The piece joins a mower's cutting disc to its motor shaft. Heights are z, up from the blades' underside.

- Shaft: 7.98 mm across, from the motor's face at z 26 down to z 10. It has a flat, 3.5 mm from the axis, only from z 19.3 to 24.3.
- Disc: plastic, 3 mm thick at the centre, its top at z 11, with a 12.1 mm centre hole. Three M4 × 10 screws come up through it on a 25 mm circle.
- Shield: it stands still round the shaft from z 16.5 to 26, with a bore of 37.8 mm at z 18. Cut grass should not pass up through it.

The disc runs at 3,000 rpm with up to 0.3 N m. If a blade is lost, 19 N pulls it sideways. It must run true, and must not fall off if a screw slackens. Damp. 50,000 a year.

Running true matters most, so bore, spigot and disc face are cut on a lathe from 6061-T6 bar, and the bore is reamed to 8 mm. A casting would need the same cuts.

A 12 mm spigot centres the disc. Above it a flange, 36 mm across and 7 mm thick, gives the disc a wide seat and the three M4 screws 7 mm of thread. The flange enters the shield's bore and leaves 0.9 mm all round, which keeps most of the grass out.

A neck, 20 mm across, rises to z 25.5, half a millimetre below the motor. One M4 set screw at z 21.8 presses on the middle of the flat. At 0.3 N m its tip has to hold 0.3 / 0.0035 = 86 N sideways. Because the flat ends above the shaft's tip, a set screw that has slackened a little still catches on the step and keeps the disc on. The step is only 3.99 - 3.5 = 0.49 mm deep, and at a pitch of 0.7 mm the screw clears it after 0.7 of a turn. So the set screw must have a lock patch, and so must the three disc screws.

The model, in build123d:

```python
"""Disc hub."""

import math
from functools import cache
from build123d import *

CUT = Mode.SUBTRACT


def polar(r, angle):
    return r * math.cos(math.radians(angle)), r * math.sin(math.radians(angle))


HUB_Z = 11
HUB_SCREWS = [polar(12.5, 120 * k) for k in range(3)]
HUB_STEPS = [(12, HUB_Z - 3, HUB_Z), (36, HUB_Z, HUB_Z + 7), (20, HUB_Z + 7, 25.5)]  # diameter, from, to
HUB_BORE, SET_SCREW_Z = 8, 21.8


def peg(x, y, z0, z1, d, draft=0):
    """A round boss or hole, d across at z0, drafted so that it narrows toward z1."""
    base, high = Plane((x, y, z0), x_dir=(1, 0, 0), z_dir=(0, 0, z1 - z0)), abs(z1 - z0)
    return Solid.make_cone(d / 2, d / 2 - high * math.tan(math.radians(draft)), high, base) if draft else Solid.make_cylinder(d / 2, high, base)


SET_SCREW_TURN = 60


@cache
def make_disc_hub():
    with BuildPart() as hub:
        with BuildSketch(Plane.XZ):
            Polygon((HUB_BORE / 2, HUB_STEPS[0][1]), *((d / 2, z) for d, z0, z1 in HUB_STEPS for z in (z0, z1)), (HUB_BORE / 2, HUB_STEPS[-1][2]), align=None)
        revolve(axis=Axis.Z)
        add([peg(x, y, HUB_Z - 0.1, HUB_Z + 7.1, 4) for x, y in HUB_SCREWS] + [Rot(0, 0, SET_SCREW_TURN) * (Plane.YZ * peg(0, SET_SCREW_Z, 0, 12, 4))], mode=CUT)
    return hub.part


result = make_disc_hub()
```
